Bearing block for the rocking lever that presses a welding carriage's wheels against its rail.

- Datum: the pivot axis, horizontal and parallel to an upright 15 mm wall whose face is 23 mm behind it.
- The lever is 16 mm wide and 20 mm deep, centred on the pivot, and swings about 5 degrees. It turns on an 8 mm pin, which must not turn or creep in this piece.
- The wall has two 5.5 mm holes at pivot height, 14 mm each side of the lever's middle, with screw heads on its far side.
- The lever pulls the pivot straight away from the wall with up to 1.4 kN.
- A pillar 5.5 mm across stands 25 mm to one side of the lever's middle and 13 mm below the pivot.
- 300 needed a year.

The pull is straight off the wall, so the piece wants two thick cheeks and a back that screws can draw tight. I mill it from 6061 as a block 40 mm wide, 33 mm deep and 20 mm high. That width leaves 2 mm beside the pillar.

A slot 16.3 mm wide takes the lever with little side play and leaves cheeks of nearly 12 mm. Each presses on the pin with 700 / (8 × 11.85) = 7 MPa, so aluminium needs no bushes. The hole is 7.98 mm, and the pin is a press fit.

The slot stops 7 mm from the wall. Its corners have a 5.5 mm radius, which a normal cutter leaves, and the lever's back is 6 mm clear of the slot's floor, so it doesn't touch them. M5 threads, 13 mm deep, run from the back into the cheeks, in line with the load.

The model, in build123d:

```python
"""Pivot fork. Origin on the pivot."""

from build123d import *

PITCH = {3: 0.5, 4: 0.7, 5: 0.8, 6: 1, 8: 1.25, 10: 2, 20: 1}  # thread pitch by diameter; only M5 is used here
TAP_DRILL = {3: 2.5, 4: 3.3, 5: 4.2, 6: 5, 8: 6.8, 10: 8, 20: 19}
LEAD_IN = 0.4  # chamfer on bores and shaft ends
CORNER_R = 5.5  # milled inside corners
PIN_FIT = 0.02
LEVER_W = 16
LEVER_D = 20
PIVOT_Y = 34
PIVOT_D = 8
FORK_W, FORK_H, FORK_WEB, FORK_SCREWS = 40, 20, 7, (-14, 14)
WALL_Y = -4
WALL_T = 15
WALL_BACK = WALL_Y + WALL_T
X = Vector(1, 0, 0)
Y = Vector(0, 1, 0)
DOWN = (Align.CENTER, Align.CENTER, Align.MAX)


def at(way, point, x_dir=None):
    """A place whose z axis points that way."""
    return Location(Plane(point, x_dir=x_dir, z_dir=way))


def facing(way, *points):
    return [at(way, point) for point in points]


def block(xs, ys, zs, mode=Mode.ADD):
    with Locations((min(xs), min(ys), min(zs))):
        Box(abs(xs[1] - xs[0]), abs(ys[1] - ys[0]), abs(zs[1] - zs[0]), align=Align.MIN, mode=mode)


def both(size):
    return -size / 2, size / 2


def drilled(places, d, depth):
    with Locations(*places):
        Cylinder(d / 2, depth, align=DOWN, mode=Mode.SUBTRACT)


def sunk(places, d, top):
    """A 90 degree countersink from top down to d."""
    with Locations(*places):
        Cone(d / 2, top / 2, (top - d) / 2, align=DOWN, mode=Mode.SUBTRACT)


def seat(places, d, depth):
    """A reamed or bored hole with a lead-in."""
    drilled(places, d, depth)
    sunk(places, d, d + 2 * LEAD_IN)


def tapped(places, m, depth, blind=True):
    drilled(places, m, depth)
    if blind:
        drilled(places, TAP_DRILL[m], depth + 3 * PITCH[m])


back = WALL_BACK - PIVOT_Y
with BuildPart() as fork:
    block(both(FORK_W), (back, LEVER_D / 2), both(FORK_H))
    with BuildSketch(Plane.XY.offset(-FORK_H / 2)):
        with Locations((0, back + FORK_WEB)):
            RectangleRounded(LEVER_W + 0.3, FORK_W, CORNER_R, align=(Align.CENTER, Align.MIN))
    extrude(amount=FORK_H, mode=Mode.SUBTRACT)
    seat(facing(X, (FORK_W / 2, 0, 0)), PIVOT_D - PIN_FIT, FORK_W)
    tapped(facing(-Y, *[(x, back, 0) for x in FORK_SCREWS]), 5, 13)

result = fork.part
```
